Inside a robot's base, four motor leads must unplug and eight earth wires must end on one bar. One part holds both. Datum: x from the middle, y above the table, in mm.

- It screws to two M4 posts at (±40, 46), which stand out from the rear plate into the base.
- Four snap-in receptacles, made for a panel 2 thick: bodies 12 square, front collars 15 wide, in a row parallel to the rear plate. Their plugs come from inside the base.
- An earth bar, 80 × 8 × 10, with two M4 screws 70 apart through its 10 height. Its wire holes run through the 8 width and must be reachable from both sides.
- Everything passes through an opening 94 wide that begins at y 40.
- Plugs are pulled by hand. It must conduct to earth.
- Yearly need: 1,000.

The receptacles ask for an upright panel and the earth bar for a level seat, so one sheet with one bend serves both. It is 2 mm DC01, as the receptacles require, laser cut, bent and zinc-plated.

The part is 90 mm wide, 2 mm clear of the opening at each side. The receptacles sit in 12.2 mm square windows at 16 mm pitch, which leaves 1 mm between their 15 mm collars and 3.8 mm of steel between windows.

Above them the sheet turns inwards into a shelf that reaches 22 mm from the post face. The inside bend radius is 2 mm, one thickness. The bend begins 6.9 mm above the windows, so it doesn't distort them. The bar stands on the shelf with both long sides open for wires.

M4 would have under three turns of thread in the shelf, so it has two holes for clinch nuts, 70 mm apart. The post screws pass through plain Ø4.5 holes.

The model, in build123d:

```python
"""Plug bracket."""

import math
from typing import NamedTuple
from build123d import *

UP, DOWN = (0, 0, 1), (0, 0, -1)
PITCH = {3: 0.5, 4: 0.7, 5: 0.8, 6: 1, 8: 1.25}  # ISO metric coarse
CLEAR = {3: 3.4, 4: 4.5, 5: 5.5, 6: 6.6, 8: 9}  # ISO 273 medium
CLINCH = {3: (4.2, 6.3, 1.5), 4: (5.4, 7.9, 2), 5: (6.4, 8.7, 2)}  # self-clinching nuts: hole, head, height
POINT = 140  # drill point


class Holes(NamedTuple):
    """Like holes: their mouths, the way into the metal, and a counterbore (diameter, depth)."""
    kind: str
    at: list
    way: tuple
    d: float
    depth: float
    blind: bool = False
    sink: tuple = (0, 0)


def slope(angle):
    return math.tan(math.radians(angle))


BRACKET_SCREWS = [(-40, 46), (40, 46)]
BRACKET_T = 2
BRACKET_W = 90
BRACKET_LOW = 41
SHELF_Y = 78
SHELF_L = 22
MOTOR_PLUGS = {axis: (34 - 16 * k, 61) for k, axis in enumerate(("J1", "J4", "J2", "J3"))}  # in the order in which the leads lie
RECEPTACLE = 12
BAR_SIZE = (80, 8, 10)
BAR_Z = 14
BAR_SCREWS = Holes("drill", [(side * 35, 0, BAR_SIZE[2]) for side in (-1, 1)], DOWN, CLEAR[4], BAR_SIZE[2])
SHELF_HOLES = Holes("drill", [(x, SHELF_Y, BAR_Z) for x, _, _ in BAR_SCREWS.at], (0, -1, 0), CLINCH[4][0], BRACKET_T)


def outline(points, plane=Plane.XY):
    return Face(Wire.make_polygon([plane.from_local_coords((*p, 0)) for p in points]))


def pilot_depth(holes):
    return holes.depth + (2 * PITCH[holes.d] if holes.kind == "tap" else 0.6 * (holes.kind == "ream")) * holes.blind


def pilot_d(holes):
    return {"drill": holes.d, "ream": round(holes.d - 0.2, 1), "tap": round(holes.d - PITCH.get(holes.d, 0) + 0.01, 1)}[holes.kind]


def seats(holes, lift=0):
    """Where the screws of these holes bear."""
    way = Vector(holes.way)
    return [Location(Plane(Vector(p) + way * (holes.sink[1] - lift), z_dir=-way)) for p in holes.at]


def drill(*groups):
    for holes in groups:
        r, core, (sink_d, sink_depth) = holes.d / 2, pilot_d(holes) / 2, holes.sink
        mouth = [(sink_d / 2, 0), (sink_d / 2, -sink_depth), (r, -sink_depth)] if sink_d else [(r, 0)]
        tip = [(core, -holes.depth), (core, -pilot_depth(holes))] if holes.blind and core < r else []
        end = pilot_depth(holes) + core / slope(POINT / 2) * holes.blind
        tool = Solid.revolve(outline([(0, 0), *mouth, (r, -holes.depth), *tip, (0, -end)], Plane.XZ), 360, Axis.Z)
        with Locations(*seats(holes, sink_depth)):
            add(tool, mode=Mode.SUBTRACT)


def pierce(d, points):
    with Locations(*[p[:2] for p in points]):
        Circle(d / 2, mode=Mode.SUBTRACT)


def bracket_plan(top):
    """The plug bracket's upright, carried on in the flat as far as top."""
    with BuildSketch() as plan:
        with Locations((0, (BRACKET_LOW + top) / 2)):
            Rectangle(BRACKET_W, top - BRACKET_LOW)
        fillet(plan.vertices().group_by(Axis.Y)[0], 2)
        pierce(CLEAR[4], BRACKET_SCREWS)
        with Locations(*MOTOR_PLUGS.values()):
            Rectangle(RECEPTACLE + 0.2, RECEPTACLE + 0.2, mode=Mode.SUBTRACT)
    return plan.face()


def bent_flange(plane, edge, way, length, width, t):
    """A flange that leaves the sheet's edge that way (1 or -1) and turns down the plane's y, with an inside radius of one thickness."""
    inner, outer = edge + way * t, edge + 2 * way * t
    with BuildSketch(plane) as section:
        with BuildLine():
            RadiusArc((edge, t), (outer, -t), 2 * way * t)
            Polyline((outer, -t), (outer, -length), (inner, -length), (inner, -t))
            RadiusArc((edge, 0), (inner, -t), way * t)
            Line((edge, 0), (edge, t))
        make_face()
    return Solid.extrude(section.sketch.face().translate(plane.z_dir * -width / 2), plane.z_dir * width)


edge = SHELF_Y - 2 * BRACKET_T
with BuildPart() as bracket:
    extrude(bracket_plan(edge), BRACKET_T, dir=UP)
    add(bent_flange(Plane((0, 0, BRACKET_T), x_dir=(0, 1, 0), z_dir=(-1, 0, 0)), edge, 1, SHELF_L - BRACKET_T, BRACKET_W, BRACKET_T))
    drill(SHELF_HOLES)

result = bracket.part
```
